A pool cleaner is kept upright by a sealed float on an arm. Please do the half that faces the arm; 40,000 a year.

Datum is the arm's end face, which is 13.5 mm across; distances run from there along the arm's axis. A 6 mm dowel screw with wood-type thread sticks out 20 mm from its centre. The other half of the float starts at 58 mm. It is 70 across there and brings a tongue 67.5 outside and 1.5 long, for a permanent watertight joint.

The complete float should displace at least 270 cm³, about half of it in your piece. It goes down to 3 m, so 0.3 bar from outside, and lifts with up to 3 N at 58 mm from the arm. Water must not get in along the screw. Expect chlorine, sun and knocks against pool walls.

HDPE is lighter than water, takes knocks and welds well, so the half is injection moulded in a UV-stabilised grade and welded to its partner. A step 1.6 mm deep at the seam receives the tongue and centres the halves.

The egg shape, 70 mm across and 57 long to its end, gives half of about 300 cm³. The wall is 2.2 mm: at 0.3 bar the stress is about 0.03 × 35 / 2.2 = 0.5 MPa.

The screw goes into a boss that runs 24 mm inward from the arm's face. Its 4.7 mm hole is blind, 21 deep with 3 mm of wall behind it, so the thread never opens the air space. The screw forms its own thread.

The lift bends the joint by at most 3 N × 58 mm = 0.17 Nm. A 20 mm ring bears on the arm, over the 13.5 mm of its end face, and ribs 1.8 mm thick tie the boss to the shell.

The model, in FreeCAD:

```python
"""Float front. The origin is the centre of the seam; +z points to the arm, whose end face lies at z = 58."""

import FreeCAD as App
import Part
from FreeCAD import Vector
from math import radians, tan

MAST_Y = 98
FLOAT_Y = 188
FLOAT_D = 70
FLOAT_L = 114
FLOAT_WALL = 2.2
ARM_L = 32
FLOAT_RING = 20
FLOAT_NECK = FLOAT_Y - MAST_Y - ARM_L
STUD_L = 40
STUD_PILOT = 4.7

Z_AXIS = Vector(0, 0, 1)


def slope(degrees):
    return tan(radians(degrees))


def pin(d, length, z=0, draft=0.5):
    """A round boss or core pin, d across at its root at height z; a negative length points down."""
    tip = d / 2 - abs(length) * slope(draft)
    return Part.makeCone(d / 2, tip, abs(length), Vector(0, 0, z), Vector(0, 0, length))


def tangent_arc(start, tangent, end):
    """An arc from start to end that leaves start along the tangent."""
    chord = end - start
    along = Vector(chord).normalize()
    # The line to the arc's midpoint bisects the tangent and the chord
    halfway = Vector(tangent).normalize() + along
    middle = start + halfway * (chord.Length / 2 / halfway.dot(along))
    return Part.Arc(start, middle, end).toShape()


def float_shape(inset):
    """Half of the egg, from its seam along +z."""
    r, h = FLOAT_D / 2, FLOAT_L / 2
    seam = Vector(r - 0.4 - inset, 0, 0)
    shoulder = Vector(22.5 - inset, 0, h - 8 - inset / 2)
    flat = Vector(11, 0, h - inset)
    side = tangent_arc(seam, Vector(-slope(2), 0, 1), shoulder)
    end = tangent_arc(shoulder, Vector(-0.9, 0, 1), flat)
    rest = Part.makePolygon([flat, Vector(0, 0, h - inset), Vector(0, 0, 0), seam])
    profile = Part.Wire([side, end, *rest.Edges])
    return Part.Face(profile).revolve(Vector(0, 0, 0), Z_AXIS, 360)


def float_half():
    return (
        float_shape(0)
        .fuse(pin(FLOAT_D, 2.4, draft=2))  # shell and seam band
        .cut(float_shape(FLOAT_WALL))
    )


def float_boss():
    # The neck runs on inside the float round its blind hole
    r, foot = 6, FLOAT_NECK - STUD_L / 2 - 4
    boss = Part.makeCone(r - 0.3, r, FLOAT_NECK - foot, Vector(0, 0, foot))
    bottom = min(boss.Faces, key=lambda face: face.CenterOfMass.z)
    return boss.makeFillet(3, bottom.Edges)


r = FLOAT_D / 2 - 1.2

# The wedge narrows along its y axis, which is then turned to point down
x, y, depth = FLOAT_D / 2, 1.8 / 2, 19
taper = depth * slope(0.6)
rib = Part.makeWedge(
    -x, 0, -y, -y + taper, -x + taper,
    x, depth, y, y - taper, x - taper,
)
rib.Placement = App.Placement(
    Vector(0, 0, FLOAT_L / 2), App.Rotation(Vector(1, 0, 0), -90)
)
ribs = rib.multiFuse(
    [rib.rotated(Vector(0, 0, 0), Z_AXIS, angle) for angle in (60, 120)]
).common(float_shape(FLOAT_WALL / 2))

result = (
    float_half()
    .fuse(float_boss())
    .fuse(ribs)
    .fuse(pin(FLOAT_RING, FLOAT_NECK - FLOAT_L / 2, FLOAT_L / 2, 5))  # ring round the neck
    .cut(pin(STUD_PILOT, -(STUD_L / 2 + 1), FLOAT_NECK))
    .cut(Part.makeCone(r, r - 0.05, 1.6))  # step for the weld
    .removeSplitter()
)
Part.show(result)
```
